Twelve sprung sleeves form the overload clutch of an air-driven indexing table; you have the sleeve. It slides in a blind pocket in the underside of the table plate, 13 mm across and 12.5 mm deep. Heights are from the pocket's mouth, upwards.

A hardened coupling ring lies below with its face at −0.2. It has 6 mm holes with 90° countersinks, 8.5 mm across, on a 57 mm radius. The sleeve must centre itself in a countersink, ride out after 1 mm of lift when the table is blocked, and drop into the next one. Together the twelve carry up to 200 N m.

The spring stands on the pocket's ceiling. It is 10 mm across outside, 14.9 mm long when free, and has 37.5 N/mm. We want about 135 N with the sleeve seated. Everything is greased and works at 5 to 60 °C. We need 6,000 a year.

For 135 N the spring must be compressed by 135 / 37.5 = 3.6 mm, to 11.3 mm. That puts its seat 1.2 mm above the pocket's mouth, so the sleeve is a cup with the spring inside, in a 10.5 mm bore.

The nose is a 90° cone with a 6.5 mm tip that reaches 1 mm into the countersink. Riding out therefore takes 1 mm of lift, and the spring then gives 172 N. The shoulder stays 0.4 mm above the ring, so only the cone seats.

At 200 N m each sleeve takes 200 / (12 × 0.057) = 292 N sideways. A shank 12.85 mm across and 9.1 mm long passes this to the pocket wall, with 0.15 mm of clearance for sliding. Above its rim 3.2 mm stays free, more than the lift needs.

Sleeves are turned from 16MnCr5 bar and case-hardened, since the nose slides over a hardened ring under load. Cone and shank are then ground.

CAD program (OpenSCAD, mm):

```openscad
// Detent sleeve, seated: z is 0 on the coupling ring's face, 0.2 below the pocket's mouth.

$fn = 96;

SEAT_D = 8.5;
SEAT_ANGLE = 90;
SLEEVE_D = 12.85;
SLEEVE_BORE = 10.5;
SLEEVE_L = 9.5;
SLEEVE_FLOOR = 1;
SLEEVE_TIP = 1;
SLEEVE_LIFT = 0.4;
eps = 0.01;

slope = tan(SEAT_ANGLE / 2);

module drill(d, depth) {
    translate([0, 0, -depth])
        cylinder(d = d, h = depth + eps);
}

// A body of revolution about z from [radius, z] corners.
module turned(profile) {
    rotate_extrude()
        polygon(profile);
}

module sleeve() {
    difference() {
        turned([
            [0, -SLEEVE_TIP],
            [SEAT_D / 2 - SLEEVE_TIP * slope, -SLEEVE_TIP],
            [SEAT_D / 2 + SLEEVE_LIFT * slope, SLEEVE_LIFT],
            [SLEEVE_D / 2, SLEEVE_LIFT],
            [SLEEVE_D / 2, SLEEVE_L],
            [0, SLEEVE_L]
        ]);
        translate([0, 0, SLEEVE_L])
            drill(SLEEVE_BORE, SLEEVE_L - SLEEVE_LIFT - SLEEVE_FLOOR);
    }
}

sleeve();
```
